- Carries the guides and ball screw of one 500 mm axis. Two per machine, 200 a year.
- Datum: mid-width of the mounting face at the end-cap end; x along, y across, z up.
- Two size 15 rails, 700 mm long, at y ±39, seats at z 12; M4 screws, 60 mm pitch.
- Screw axis at z 36. Its bearing block, 42 mm wide, starts at x 646.7 and sits at z 7.5. Four M5 countersunk screws hold it from below, at x 652.7 and 666.7, y ±9.
- End plates close it at x 0 and 723: M4 at y ±62, z 8 and 50; 4 mm dowels at y ±52, z 6.75.
- Mounting: M5 at x 45, 255, 465, 675, y ±52; 5 mm dowels at x 75 and 645, y 52.
- The carriage fills y ±56 between the walls and passes over them at z 59.5.
- Three M3 sensors lie under the screw, at (33.5, -7), (84.5, 7) and (597.5, 14), or 13 mm further along x on the second axis; their leads leave sideways.
- A cable tray is screwed to one side, into M4 square nuts at z 34.
- Loads: 700 N down, 1,077 N peak thrust. If the loaded table runs into the buffers on an end plate, they stop its 32 J in 9 mm: 3,600 N on average and, as their force climbs from zero, about 7,100 N at the peak, along x. Spatter nearby.

Rails, screw and end plates all need one long, straight channel. Milling it from a solid 135 × 58 mm bar would remove over two thirds of the metal, so 200 a year justify a die in 6063-T6.

An extrusion is not accurate enough for guides. The rail seats have 1.5 mm to mill off and the trough 0.5 mm, in the same set-up as the ends. The rails and bearing block therefore line up without shims.

The walls stand at y ±57 and stop at z 58, which leaves the carriage 1 mm at each side and 1.5 mm below its wings. The foot is relieved by 2 mm over its middle 60 mm, so the base stands on two outer strips. One mounting dowel has a round hole and the other a slot, so small pitch errors do not bind. Extruded side slots take the tray's nuts, and a 7 mm hole lets the sensor leads out. Nothing is fastened to the wall tops, so they stay plain.

CAD program (build123d, mm):

```python
"""Module base. Here x = 0 is the end cap's outer face, 15 mm before the brief's datum: take 15 off any x to get the brief's."""

import math
from collections import namedtuple
from functools import cache
from build123d import *

RIGHT, REAR, UP = Vector(1, 0, 0), Vector(0, 1, 0), Vector(0, 0, 1)
LEFT = -RIGHT
DOWN = -UP
SIDES = (-1, 1)
PITCH = {3: 0.5, 4: 0.7, 5: 0.8, 6: 1, 8: 1.25, 12: 1.75}
CLEARANCE = {3: 3.4, 4: 4.5, 5: 5.5, 6: 6.6, 8: 9, 12: 13}
COUNTERBORE = {3: 6.5, 4: 8, 5: 10, 6: 11, 8: 15}
SUNK_HEAD = 2.24  # ISO 10642, times the thread
LEAD_IN = 0.5
PRESS, SLIP, DOWEL_PLAY = -0.03, 0.03, 2  # reamed holes for ISO 2338 dowels; of two that lie far apart, one stands in a slot
NUT_FLANGE_T = 10
PAIR_L = 16
MOTOR_AT = 78
NIP = 0.3  # outer rings stand so far out of their seat, and the retainer clamps them
Buffer = namedtuple("Buffer", "d length stud")
MODULE_BUFFER = Buffer(20, 25, 6)
RAIL = 15
RAIL_PITCH = 60
MODULE_RAIL_L = 700
MODULE_L, MODULE_W, WALL_H, WALL_Y = 750, 135, 58, 57
END_CAP_T, MOTOR_PLATE_T = 15, 12
BASE_END = MODULE_L - MOTOR_PLATE_T
BASE_MIDDLE = (END_CAP_T + BASE_END) / 2
SEAT_Z = 12
LEDGE_Z = 13.5
TROUGH_Z = 7.5
TROUGH_Y = 21
TROUGH_STOCK = 0.5
RAIL_Y = 39
UNDERCUT = (60, 2)
SIDE_SLOT_Z, SIDE_SLOT, SIDE_LIP = 34, 4.4, 1.8
CARRIAGE_L = 122
WING_Y = 62
KEEL_L = 52
SHOULDER = MODULE_L - MOTOR_AT
BLOCK_L = 26
BLOCK_X = SHOULDER + PAIR_L - NIP - BLOCK_L
CARRIAGE_ENDS = END_CAP_T + MODULE_BUFFER.length + CARRIAGE_L / 2, BASE_END - MODULE_BUFFER.length - CARRIAGE_L / 2  # on the buffers
STROKE = 500
STROKE_START = {"x": 0, "y": -125}
OVERRUN, LIMIT_PAST, HOME_INSIDE = {"x": 12, "y": 25, "z": 3}, 1, 50  # from a stroke's end to its buffer, its limit and its home
CARRIAGE_AT = {axis: CARRIAGE_ENDS[0] + OVERRUN[axis] - start for axis, start in STROKE_START.items()}
SENSOR_EYE = 7.5  # a flat sensor's face, ahead of its screw
Bore = namedtuple("Bore", "kind d depth at way through screw pitch sink cone", defaults=(True, 0, 0, 0, False))


def tapped(m, depth, way, points, through=False, pitch=None):
    return [Bore("tap", m, depth, Vector(p), way, through, m, pitch or PITCH[m]) for p in points]


def clearance(m, depth, way, points, sink=0, cone=False):
    return [Bore("drill", CLEARANCE[m], depth, Vector(p), way, True, m, 0, sink, cone) for p in points]


def drilled(d, depth, way, points, screw=0):
    return [Bore("drill", d, depth, Vector(p), way, True, screw) for p in points]


def reamed(d, depth, way, points, through=True):
    return [Bore("ream", d, depth, Vector(p), way, through) for p in points]


def corners(a, b=None, about=(0, 0)):
    return [(about[0] + i * a / 2, about[1] + j * (b or a) / 2) for i in SIDES for j in SIDES]


def level(points, z):
    return [(x, y, z) for x, y in points]


def rail_holes(length):
    count = int((length - 12) // RAIL_PITCH) + 1
    return [(k - (count - 1) / 2) * RAIL_PITCH for k in range(count)]


def sensor_spots(axis):
    """The near limit and the home, clear of each other's field, see the ball nut's steel flange; the far limit sees the other end of the carriage's keel, which holds that nut."""
    start = CARRIAGE_AT[axis] + STROKE_START[axis] - CARRIAGE_L / 2 + SENSOR_EYE
    return [(start - NUT_FLANGE_T - LIMIT_PAST, -7), (start - NUT_FLANGE_T + HOME_INSIDE, 7), (start + KEEL_L + STROKE + LIMIT_PAST, 14)]


HOLD_DOWNS = [(x, s * 52) for x in (60, 270, 480, 690) for s in SIDES]
MODULE_DOWELS, END_DOWELS = [(90, 52), (660, 52)], [(s * 52, LEDGE_Z / 2) for s in SIDES]
END_BOLTS = [(s * WING_Y, z) for s in SIDES for z in (8, 50)]
BLOCK_SPOTS = corners(14, 18, (BLOCK_L / 2, 0))
BEARING_BLOCK_BOLTS = clearance(5, TROUGH_Z - UNDERCUT[1], UP, [(BLOCK_X + x, y, UNDERCUT[1]) for x, y in BLOCK_SPOTS], cone=True)
BASE_TOP_HOLES = (
    tapped(4, SEAT_Z, DOWN, [(BASE_MIDDLE + x, s * RAIL_Y, SEAT_Z) for s in SIDES for x in rail_holes(MODULE_RAIL_L)], True)
    + tapped(3, TROUGH_Z - UNDERCUT[1], DOWN, level(sensor_spots("x") + sensor_spots("y"), TROUGH_Z), True)
)
SENSOR_EXIT = (732.5, 19)
BASE_DOWELS = [reamed(4 + PRESS, 11, way, [(x, *p) for p in END_DOWELS], False) for x, way in ((END_CAP_T, RIGHT), (BASE_END, LEFT))]
BASE_JIG_HOLES = (
    BEARING_BLOCK_BOLTS + BASE_DOWELS[0] + BASE_DOWELS[1]
    + tapped(5, LEDGE_Z, UP, level(HOLD_DOWNS, 0), True)
    + reamed(5 + SLIP, LEDGE_Z, UP, level(MODULE_DOWELS[:1], 0))
    + drilled(7, MODULE_W / 2 - WALL_Y, REAR, [(SENSOR_EXIT[0], -MODULE_W / 2, SENSOR_EXIT[1])])
    + tapped(4, 14, RIGHT, [(END_CAP_T, *p) for p in END_BOLTS])
    + tapped(4, 14, LEFT, [(BASE_END, *p) for p in END_BOLTS])
)


def point_length(d):
    """Height of a 118 degree drill point."""
    return d / 2 / math.tan(math.radians(59))


def pilot(hole):
    """Diameter and depth that are drilled for a hole."""
    if hole.kind == "tap":
        return round(hole.d - hole.pitch + 0.01, 1), hole.depth + (0 if hole.through else 3 * hole.pitch)
    if hole.kind == "ream":
        return (round(hole.d - 0.2, 1), hole.depth) if hole.through else (round(hole.d - 0.1, 1), hole.depth + 1)
    return hole.d - (0.5 if hole.kind == "bore" else 0), hole.depth


@cache
def hole_shape(kind, d, depth, *rest):
    hole = Bore(kind, d, depth, None, None, *rest)
    r, (drill, deep) = d / 2, pilot(hole)
    mouth, end = [(r, 0)], [(0, depth)]
    if hole.sink:
        mouth = [(COUNTERBORE[hole.screw] / 2, 0), (COUNTERBORE[hole.screw] / 2, hole.sink), (r, hole.sink)]
    elif hole.cone or kind == "bore":
        flare = SUNK_HEAD * hole.screw / 2 - r if hole.cone else LEAD_IN
        mouth = [(r + flare, 0), (r, flare)]
    if not hole.through and kind != "bore":
        end = [(drill / 2, depth), (drill / 2, deep), (0, deep + point_length(drill))]
    return turned((0, 0), *mouth, (r, depth), *end)


def drill_holes(holes):
    """Takes the holes out of the part that is being built."""
    add([Plane(h.at, z_dir=h.way).location * hole_shape(*h[:3], *h[5:]).solid() for h in holes], mode=Mode.SUBTRACT)


def block(xs, ys, zs, mode=Mode.ADD):
    """A box between two x, two y and two z, in the part that is being built."""
    with Locations(tuple(sum(span) / 2 for span in (xs, ys, zs))):
        Box(*(abs(b - a) for a, b in (xs, ys, zs)), mode=mode)


def about(size, middle=0):
    return middle - size / 2, middle + size / 2


def mirrored(half):
    """An outline that is symmetric about x = 0, from its right half."""
    return half + [(-x, y) for x, y in reversed(half)]


def turned(*outline):
    """A body of revolution about z, from (radius, z) corners."""
    with BuildPart() as part:
        with BuildSketch(Plane.XZ):
            Polygon(*outline, align=None)
        revolve(axis=Axis.Z)
    return part.part


def dowel_slot(at):
    with BuildSketch() as slot, Locations(at):
        SlotCenterToCenter(DOWEL_PLAY, 5 + SLIP)
    return slot.sketch


@cache
def base_section():
    """As extruded: the rail seats and the trough are milled to size."""
    edge, lip = MODULE_W / 2, MODULE_W / 2 - SIDE_LIP
    slot = [(edge, SIDE_SLOT / 2), (lip, SIDE_SLOT / 2), (lip, 3.7), (lip - 4.5, 3.7)]
    half = [(UNDERCUT[0] / 2, UNDERCUT[1]), (UNDERCUT[0] / 2, 0), (edge, 0)]
    half += [(y, SIDE_SLOT_Z - z) for y, z in slot] + [(y, SIDE_SLOT_Z + z) for y, z in reversed(slot)]
    half += [(edge, WALL_H), (WALL_Y, WALL_H), (WALL_Y, LEDGE_Z), (TROUGH_Y - TROUGH_STOCK, LEDGE_Z), (TROUGH_Y - TROUGH_STOCK, TROUGH_Z + TROUGH_STOCK)]
    with BuildSketch() as section:
        Polygon(*mirrored(half), align=None)
        fillet([v for v in section.vertices().group_by(Axis.Y)[-1] if abs(v.X) > WALL_Y + 1], 5)
    return section.sketch


with BuildPart() as base:
    extrude(Plane.YZ.offset(END_CAP_T) * base_section(), amount=BASE_END - END_CAP_T)
    block((0, MODULE_L), about(2 * RAIL_Y + RAIL), (SEAT_Z, LEDGE_Z), Mode.SUBTRACT)
    block((0, MODULE_L), about(2 * TROUGH_Y), (TROUGH_Z, SEAT_Z), Mode.SUBTRACT)
    extrude(dowel_slot(MODULE_DOWELS[1]), amount=LEDGE_Z, mode=Mode.SUBTRACT)
    drill_holes(BASE_TOP_HOLES + BASE_JIG_HOLES)

result = base.part
```
